Gloved, wet hands have to squeeze a bolt cutter's handles with up to 500 N each and pull them apart again after every cut. Design the grip, the same one for both handles.

Datum is the grip's front end, on the handle's axis. The handle is a 19.05 mm steel tube that enters 87.5 mm deep. With the tool shut, that axis is 39.4 mm from the tool's mid-line at the datum and leans away from it by 4.6° toward the rear. At least 40 mm must stay free between the two grips, so fingers aren't crushed when a wire lets go. The tool may not be wider than 150 mm overall. Shops hang it by a grip from a 5 mm peg. No glue and no screws, please. 120,000 a year.

A soft sleeve that holds by its own stretch needs no glue, so the grip is injection moulded in TPE over a core. The bore is 18.95 mm at the front and tapers by 0.5° a side, which lets the core draw out and tightens the fit with depth. A 19.6 mm flare leads the tube in, and a small pocket behind it gives the trapped air room.

The body is 104.5 mm long and about 24 mm thick. A collar near the front keeps the hand from sliding toward the jaws. It reaches 15.3 mm inward from the axis, which leaves 51 mm between the two grips.

For wet gloves, each broad face has a sunk panel of diamonds 0.8 mm high, and each side has a ribbed thumb hollow. Shallow waves follow the fingers.

A 6 mm hole through the solid end behind the tube takes the peg. It lies along the mould's opening direction.

CAD program (CadQuery, mm):

```python
"""Grip."""

from math import hypot, radians, sqrt, tan
import cadquery as cq

TUBE_L = 262
GRIP_AT, GRIP_L, GRIP_FULL, GRIP_DRAFT = 174.5, 104.5, 0.72, 2
GRIP_ROWS = [(11.5, -2, -11.5, 2, 11.3), (16.5, 11, -15.3, 16, 13.2), (13, 18, -13.2, 22.5, 12.4), (12, 27, -12, 31, 12.2),
             (12.1, 38, -13.1, 40, 12.2), (12.3, 49, -12.5, 50, 12.2), (12.6, 59, -13.7, 59, 12.2), (12.8, 69, -13, 69, 12.2),
             (13, 79, -15, 79, 12.2), (13, 87, -14.6, 88, 12.1), (12, 94.5, -13.6, 97, 10.5), (8, 99, -11, 103, 6.5),
             (3, 101.7, -7, 105.2, 2.5)]
GRIP_BORE, BORE_DRAFT, FLARE_D, FLARE_L = 18.95, 0.5, 19.6, 3  # the flare leads the tube in, and the bore is stretched 4% on average
AIR_L, AIR_D = 7.5, 8  # room for air behind the tube
HANG_AT, HANG_D = (-7, -98.5), 6
TREAD_AT, TREAD_L, TREAD_W, TREAD_Z, TREAD_RIM = 63, 56, 17, 11.2, 1.4
DIAMOND_PITCH, DIAMOND, DIAMOND_H, DIAMOND_SLOPE = 3.5, 2.2, 0.8, 45
THUMB_PADS, THUMB_L, THUMB_W, THUMB_R = [((11.2, -30, 0), 0), ((-11.3, -31, 0), 180)], 20, 9, 50
THUMB_RIBS, THUMB_ARC, THUMB_RIB_R = 7, 15, 0.5


def grip_section(outer_x, outer_l, inner_x, inner_l, high):
    outer, inner = cq.Vector(outer_x, -outer_l, 0), cq.Vector(inner_x, -inner_l, 0)
    across = outer - inner
    wide = across.Length / 2
    quarter = [(wide, 0), (wide - GRIP_FULL * high * tan(radians(GRIP_DRAFT)), GRIP_FULL * high), (GRIP_FULL * wide, high), (0, high)]
    outline = (
        cq.Workplane(cq.Plane((outer + inner) * 0.5, across, across.cross(cq.Vector(0, 0, 1))))
        .bezier(quarter)
        .bezier([(-x, y) for x, y in reversed(quarter)])
        .bezier([(-x, -y) for x, y in quarter])
        .bezier([(x, -y) for x, y in reversed(quarter)])
        .wire()
        .val()
    )
    return cq.Face.makeFromWires(outline).clean().outerWire()


def tread_cut():
    """The sunk panel of a grip, less the diamonds that stand in it."""
    step, straight = DIAMOND_PITCH / 2, (TREAD_L - TREAD_W) / 2
    places = range(-int(TREAD_L / DIAMOND_PITCH), int(TREAD_L / DIAMOND_PITCH) + 1)
    lattice = [(i * step, j * step) for i in places for j in places if (i + j) % 2 == 0]
    diamonds = (
        cq.Workplane("XY")
        .pushPoints([(x, y) for x, y in lattice if hypot(x, max(abs(y) - straight, 0)) < TREAD_W / 2 - TREAD_RIM])
        .polygon(4, DIAMOND * sqrt(2))
        .extrude(DIAMOND_H, taper=DIAMOND_SLOPE)
    )
    return (
        cq.Workplane("XY")
        .slot2D(TREAD_L, TREAD_W, 90)
        .extrude(2 * DIAMOND_H, taper=-DIAMOND_SLOPE)
        .cut(diamonds)
        .translate((0, -TREAD_AT, TREAD_Z))
    )


def thumb_cut():
    """The oval hollow in each side of a grip, less the ribs that cross it."""
    ribs = (
        cq.Workplane("XY")
        .center(THUMB_R, 0)
        .polarArray(THUMB_R, 180 - THUMB_ARC / 2, THUMB_ARC, THUMB_RIBS)
        .circle(THUMB_RIB_R)
        .extrude(THUMB_W, both=True)
    )
    oval = cq.Workplane("YZ").workplane(offset=-1).slot2D(THUMB_L, THUMB_W).extrude(THUMB_W)
    return cq.Workplane("XY").center(THUMB_R, 0).circle(THUMB_R).extrude(THUMB_W, both=True).cut(ribs).intersect(oval)


def grip_outside():
    sections, tread, thumb = [grip_section(*row) for row in GRIP_ROWS], tread_cut(), thumb_cut()
    beyond_end = cq.Workplane("XZ").workplane(offset=GRIP_L).rect(60, 60).extrude(10)
    hang_hole = cq.Workplane("XY").center(*HANG_AT).circle(HANG_D / 2).extrude(30, both=True)
    grip = (
        cq.Workplane(obj=cq.Solid.makeLoft(sections[:2]))
        .union(cq.Workplane(obj=cq.Solid.makeLoft(sections[1:])))
        .cut(beyond_end)
        .cut(hang_hole)
        .cut(tread)
        .cut(tread.rotate((0, 0, 0), (0, 1, 0), 180))
    )
    for place, turn in THUMB_PADS:
        grip = grip.cut(thumb.rotate((0, 0, 0), (0, 0, 1), turn).translate(place))
    return grip


def grip_bore(beyond=5):
    deep = TUBE_L - GRIP_AT
    return (
        cq.Workplane("XY")
        .polyline([(0, beyond), (0, -deep - AIR_L), (AIR_D / 2, -deep - AIR_L),
                   (GRIP_BORE / 2 - (deep - FLARE_L) * tan(radians(BORE_DRAFT)), -deep),
                   (GRIP_BORE / 2, -FLARE_L), (FLARE_D / 2, 0), (FLARE_D / 2, beyond)])
        .close()
        .revolve(360, (0, 0, 0), (0, 1, 0))
    )


result = grip_outside().cut(grip_bore())
```
